Cable loops and a belt inside a robot's base are reached through a window in its floor, which needs a removable closure that keeps fingers and 1 mm wires out. The closure lies in a recess 3 mm deep in the underside, whose outline wraps three circles: 66 mm radius about the base's axis, and 20 mm radius about points 54 mm behind it and 32 mm to either side. M3 threads open into the recess at (−54, ±31), (0, ±62) and (62, ±46) mm, rearward positive; nothing may stand below the foot, which rests on a flat bench plate. It carries only its own weight and stray cables, in a dry workshop; 3,000 are made a year.

The recess depth has to hold both the closure and its screw heads. A button-head M3 is 1.65 mm high, so with 1 mm sheet it ends 0.35 mm inside the foot's face; 2 mm sheet would push it 0.65 mm out and the robot would rock.

The load is next to nothing, so flat DC01 steel of 1 mm is enough. Laser cutting makes the outline and the six holes in one pass, without a tool to pay for. Zinc plating protects the cut edges.

The outline is 0.3 mm smaller than the recess all round, which lets the plate drop in and stays below the 1 mm wire of the enclosure class. The holes are 3.4 mm and leave at least 1.7 mm of metal to the edge.

CAD program (OpenSCAD, mm):

```openscad
// Bottom plate.

$fn = 360;
eps = 0.01;

SEAM = 0.3;
CLEARANCE = 3.4;

function both_v(points) = [for (side = [-1, 1], p = points) [p[0], side * p[1]]];

FLOOR_WINDOW = [[0, 0, 58], [54, -32, 12], [54, 32, 12]];  // u, v, radius
FLOOR_RECESS = [for (c = FLOOR_WINDOW) [c[0], c[1], c[2] + 8]];
FLOOR_T = 1;
FLOOR_BOLTS = both_v([[-54, 31], [0, 62], [62, 46]]);

// Arcs of a chain; straight tangents join them.
module outline(chain, inset = 0) {
    hull()
        for (c = chain)
            translate([c[0], c[1]])
                circle(r = c[2] - inset);
}

difference() {
    linear_extrude(height = FLOOR_T)
        outline(FLOOR_RECESS, SEAM);

    for (at = FLOOR_BOLTS)
        translate([at[0], at[1], -eps])
            cylinder(d = CLEARANCE, h = FLOOR_T + 2 * eps);
}
```
